A four-pole alternator rotor turns at 1,800 rpm, and its field coils try to bulge sideways off their poles. This part braces two neighbouring coils at the middle of their length. Sizes are from the shaft's axis and the poles' centrelines, which cross at right angles.

- Bear on the coils' flat sides, 107 mm from each pole's centreline. The coils lie between 110 and 175 mm from the axis.
- Be held against flying out by the pole shoes. Their undersides are 175 mm from the axis and their tips reach 120 mm from the centreline.
- Clear the core's square corner, 110 mm from both centrelines, and the stator bore of 225 mm radius.
- Take up to 32 kN from each coil. A side of 42 x 65 mm, counted as solid copper 680 mm long, pulls sideways with 50 kN, and a prop at midlength takes 5/8 of that.
- Connect neither the coils electrically nor the poles magnetically.
- Slide in from the rotor's end. 1,200 are needed a year.

The wedge touches two live coils and two poles, so it must be neither conductive nor magnetic. G10 glass-epoxy laminate is neither, and it is strong in compression. The part has one constant outline, cut from 20 mm sheet.

Two faces at right angles lie on the coils over 57 mm of their height. Each coil pushes the wedge under the shoe of the neighbouring pole, where 13 mm of the shoe's tip overlaps it. That is the tightest place: 32,000 / (13 x 20) = 123 MPa. G10 crushes edgewise at about 240 MPa, so a 10 mm sheet would be at its limit. The strength at the coils' working temperature still has to be tested.

The outer corner is cut off at 45 degrees. Left square, it would reach a radius of 247 mm and strike the stator; cut, it stays at 217 mm. A small bevel at the inner corner clears the core's corner by 3.5 mm.

CAD program (build123d, mm):

```python
"""Coil wedge."""

from build123d import *

POLE_W = 130
POLE_ROOT = 110
POLE_SHOE = 175
COIL_BUILD = 42
SHOE_W = 240
WEDGE_T = 20
ADD = Mode.ADD
UP = (0, 0, 1)
FRONT = (1, 0, 0)
LEFT = (0, 1, 0)
PLANES = {"x": Plane.YZ, "y": Plane.XZ, "z": Plane.XY}
AXES = {"x": Vector(FRONT), "y": Vector(LEFT), "z": Vector(UP)}


def level(axis, at):
    """The sketch plane across an axis; its coordinates are the other two, in the order x, y, z."""
    return Plane(AXES[axis] * at, PLANES[axis].x_dir, PLANES[axis].z_dir)


def outline(plane, corners):
    """A sketch through corners (u, v), or (u, v, radius) where they are rounded."""
    with BuildSketch(plane) as sketch:
        Polygon(*[c[:2] for c in corners], align=None)
        for u, v, *r in corners:
            if r and r[0]:
                fillet(sketch.vertices().sort_by_distance((u, v, 0))[0], r[0])
    return sketch.sketch


def prism(axis, corners, start, end, mode=ADD):
    extrude(outline(level(axis, min(start, end)), corners), abs(end - start), dir=AXES[axis], mode=mode)


side = POLE_W / 2 + COIL_BUILD
half = [(side, POLE_ROOT + 8), (side, POLE_SHOE), (SHOE_W / 2 + 8, POLE_SHOE)]
with BuildPart() as wedge:
    prism("x", half + [(z, y) for y, z in reversed(half)], -WEDGE_T / 2, WEDGE_T / 2)

result = wedge.part
```
